Under a shaking platform, two leg joints share one boss. Datum: the boss's axis at the platform's top face; x points away from the platform's centre, z up.

- The boss hangs from the aluminium top plate's underside, z = −47.6, and is located there by two 10 mm dowels at radius 197, at 110° and 250°.
- A drum of 441 mm inside diameter surrounds it down to z = −160 and must be joined to it. The drum's own 6 mm air hole, at 165° and z = −90, opens into the hollow platform.
- Ball centres: (6, ±142, −286). Each joint's axis points 55° below horizontal, turned 107° from x toward its own side.
- The joint's flange is 254 mm wide, its back 59 mm behind the ball centre. It has a 45° conical pilot, 166 mm wide and 15 mm high, and twelve M12 screws on a 220 mm circle.
- Each leg pushes and pulls with 54 kN.
- Weight counts: the boss takes part in every movement.
- 36 a year.

It is welded to aluminium and moves with it, so the boss is 6061-T6. Two seats at compound angles are milled in the solid piece, before welding.

The body is 438 mm across, an easy fit in the drum. Its top is hollowed to a cup of 374 mm, down to z = −140, which saves 27 kg. The floor can't go lower: the highest M12 holes end about 12 mm beneath it. The remaining 32 mm wall carries the load up into the plate.

A 12 mm bevel round the top makes room for the weld. Inside it a flat ring 20 mm wide stands on the plate, with the dowels in its middle.

Below, two sloping faces take the flanges, each with a conical recess slightly deeper than the pilot and threads 23 mm deep. Run right out, each face would cut the boss's side up to z = −154.4, 5.6 mm above the drum's end, and along some 118 mm of rim the weld between drum and boss would have nothing to hold on the boss. So the faces end at a flat step at z = −167, milled from below, and the side stays whole down to there: room for a 6 mm fillet all round, and 1 mm over. The flange's upper edge reaches about 2 mm above the step, so a round recess of 256 mm, milled with the face, clears it by 1 mm. At one end this thins the rim to 1.9 mm; weld metal that runs through there is dressed off before the flange goes on. A 45° cut removes the outer lower corner. A 6 mm hole lets air out of the cup, which welding would otherwise seal.

The part in CadQuery (millimetres):

```python
"""Joint boss."""

import math
import cadquery as cq

UPPER_BALL, UPPER_SLOPE = (816, 142, -286), (-55, 107)
TOP_T = 47.625
BOSS_R = 810
BOSS_D = 438.15
BOSS_BOTTOM = -345
BOSS_ROOM_D, BOSS_FLOOR, BOSS_BEVEL, BOSS_VENT = 374, -140, 12, (6, 165, -90)
DOWEL_D, DOWEL_L, DOWEL_R, DOWEL_ANGLE = 10, 30, 197, 70
BOSS_CHAMFER_Z = -255
RIM_Z = -167  # the boss's side stays whole down to here, for the drum's weld
SOCKET_D = 254
SOCKET_PLAY = 1  # round the flange, where it reaches above the rim's step
SOCKET_BACK = -59
SOCKET_SCREW_R = 110
PILOT_D = 166
PILOT_H = 15
PILOT_PLAY = 0.5
SCREWS = 12
SCREW_PHASE = 15
SCREW_D, SCREW_PITCH, SCREW_DEPTH = 12, 1.75, 23
SCREW_CORE_D = 10.2


def polar(r, angle, z=0):
    return cq.Vector(r * math.cos(math.radians(angle)), r * math.sin(math.radians(angle)), z)


def slope(elevation, azimuth):
    return polar(math.cos(math.radians(elevation)), azimuth, math.sin(math.radians(elevation)))


def turned(points):
    """A piece turned about z from its half section (radius, z)."""
    return cq.Workplane("XZ").polyline(points).close().revolve(360, (0, 0, 0), (0, 1, 0))


def drill(d, depth, thread=(), tip=118):
    """The room of a drilled hole that enters at the origin, along -z.
    Where it is tapped, thread is (diameter, depth); tip is the drill's angle."""
    r = d / 2
    if thread:
        lead = 2
        mouth = [(thread[0] / 2, lead), (thread[0] / 2, -thread[1]), (r, -thread[1])]
    else:
        lead = 0.5
        mouth = [(r, lead)]
    cone = r / math.tan(math.radians(tip / 2))
    return turned([(0, lead), *mouth, (r, -depth), (0, -depth - cone)]).val()


def socket_face(side):
    """The sloping face under a ball joint on the boss; x points up the face."""
    x, y, z = UPPER_BALL
    elevation, azimuth = UPPER_SLOPE
    normal = slope(elevation, side * azimuth)
    up = cq.Vector(0, 0, 1)
    origin = cq.Vector(x - BOSS_R, side * y, z) + normal * SOCKET_BACK
    return cq.Plane(origin, up - normal * normal.dot(up), normal)


SOCKET_FACES = [socket_face(side) for side in (1, -1)]
BOSS_CHAMFER = cq.Plane((BOSS_D / 2, 0, BOSS_CHAMFER_Z), (0, 1, 0), slope(-45, 0))

part = (
    cq.Workplane("XY", origin=(0, 0, BOSS_BOTTOM))
    .circle(BOSS_D / 2)
    .extrude(RIM_Z - BOSS_BOTTOM)
)
for plane in (BOSS_CHAMFER, *SOCKET_FACES):
    part = part.cut(cq.Workplane(plane).rect(1200, 1200).extrude(600))

# The sloping faces end at the rim's step, above which the boss is round
part = part.union(turned([
    (0, RIM_Z),
    (BOSS_D / 2, RIM_Z),
    (BOSS_D / 2, -TOP_T - BOSS_BEVEL),
    (BOSS_D / 2 - BOSS_BEVEL, -TOP_T),
    (BOSS_ROOM_D / 2, -TOP_T),
    (BOSS_ROOM_D / 2, BOSS_FLOOR),
    (0, BOSS_FLOOR),
]))

# The flange's room in the rim, and the conical pilot and the tapped holes in the sloping face that it stands on
room = SOCKET_D / 2 + SOCKET_PLAY
pilot = turned([
    (0, 5),
    (room, 5),
    (room, 0),
    (PILOT_D / 2, 0),
    (PILOT_D / 2 - PILOT_H - PILOT_PLAY, -PILOT_H - PILOT_PLAY),
    (0, -PILOT_H - PILOT_PLAY),
])
tap = drill(SCREW_CORE_D, SCREW_DEPTH + 2 * SCREW_PITCH + 0.5, (SCREW_D, SCREW_DEPTH))
taps = (
    cq.Workplane("XY")
    .polarArray(SOCKET_SCREW_R, SCREW_PHASE, 360, SCREWS)
    .eachpoint(lambda loc: tap.moved(loc), True)
)
socket_seat = pilot.union(taps).val()
for face in SOCKET_FACES:
    part = part.cut(cq.Workplane(obj=socket_seat.moved(cq.Location(face))))

dowel = drill(DOWEL_D, DOWEL_L / 2 + 3)
for side in (1, -1):
    at = polar(DOWEL_R, 180 + side * DOWEL_ANGLE, -TOP_T)
    part = part.cut(cq.Workplane(obj=dowel.moved(cq.Location(at))))

# Lets the air out of the boss's cup, into the gap inside the drum
vent_d, vent_angle, vent_z = BOSS_VENT
vent_face = cq.Plane(polar(BOSS_D / 2, vent_angle, vent_z), (0, 0, 1), polar(1, vent_angle))
vent = drill(vent_d, (BOSS_D - BOSS_ROOM_D) / 2 + 1)
part = part.cut(cq.Workplane(obj=vent.moved(cq.Location(vent_face))))

result = part
```
